Design the pivot pin on which an air cylinder's fork swings 45 degrees each way, up to 60 cycles a minute, in damp factory air. From the pin's mid-length, two dry PTFE-lined bushes of 16 mm bore and 14 mm length are centred at 27.6 mm to each side, an eye bored 16 H9 and at least 39.4 mm wide sits in the middle, and the fork's outer cheeks lie up to 35 mm out; the eye loads the pin crosswise with 3,117 N. Two DIN 471 circlips 16 × 1 (free bore 14.7 mm, groove 15.2 mm across and 1.1 mm wide, at least 1.2 mm from the end) bear on those cheeks, the overall length may not pass 86 mm, and 20,000 are needed a year.

Bending governs. The moment is 1,559 N × (27.6 − 9.85) mm = 27,700 N·mm, which gives 69 MPa in a 16 mm pin. Stainless steel 303 yields at 205 MPa or more, resists damp and cuts cleanly, so the pin is turned from bar.

It is then ground to 15.97 mm, an f8 fit that turns freely in bushes and eye and gives the PTFE lining a smooth surface. Passivating follows.

The grooves' inner walls are 71 mm apart, which leaves at least 1 mm of end float over the widest fork, so the circlips never clamp it. A length of 78 mm leaves 2.4 mm outside each groove. The 1 mm end chamfer takes part of that, and 1.4 mm of full diameter still backs the circlip. The chamfer also brings the tip down to about 14 mm, under the circlip's 14.7 mm free bore, so the clip starts on easily.

The part in OpenSCAD (millimetres):

```openscad
// Pin.

$fn = 96;

PIVOT_D = 16;
GROOVE_D = 15.2;
GROOVE_WIDTH = 1.1;
PIN_D = PIVOT_D - 0.03;  // f8
PIN_LENGTH = 78;
PIN_CHAMFER = 1;
GROOVE_SPAN = 71;  // between the grooves: leaves 1 of end float over the widest fork

eps = 0.01;

module chamfered_pin() {
    r = PIN_D / 2;
    h = PIN_LENGTH / 2;
    rotate_extrude()
        polygon([
            [0, -h],
            [r - PIN_CHAMFER, -h],
            [r, -h + PIN_CHAMFER],
            [r, h - PIN_CHAMFER],
            [r - PIN_CHAMFER, h],
            [0, h]
        ]);
}

module groove() {
    translate([0, 0, GROOVE_SPAN / 2])
        difference() {
            cylinder(d = PIVOT_D, h = GROOVE_WIDTH);
            translate([0, 0, -eps])
                cylinder(d = GROOVE_D, h = GROOVE_WIDTH + 2 * eps);
        }
}

difference() {
    chamfered_pin();
    groove();
    mirror([0, 0, 1]) groove();
}
```
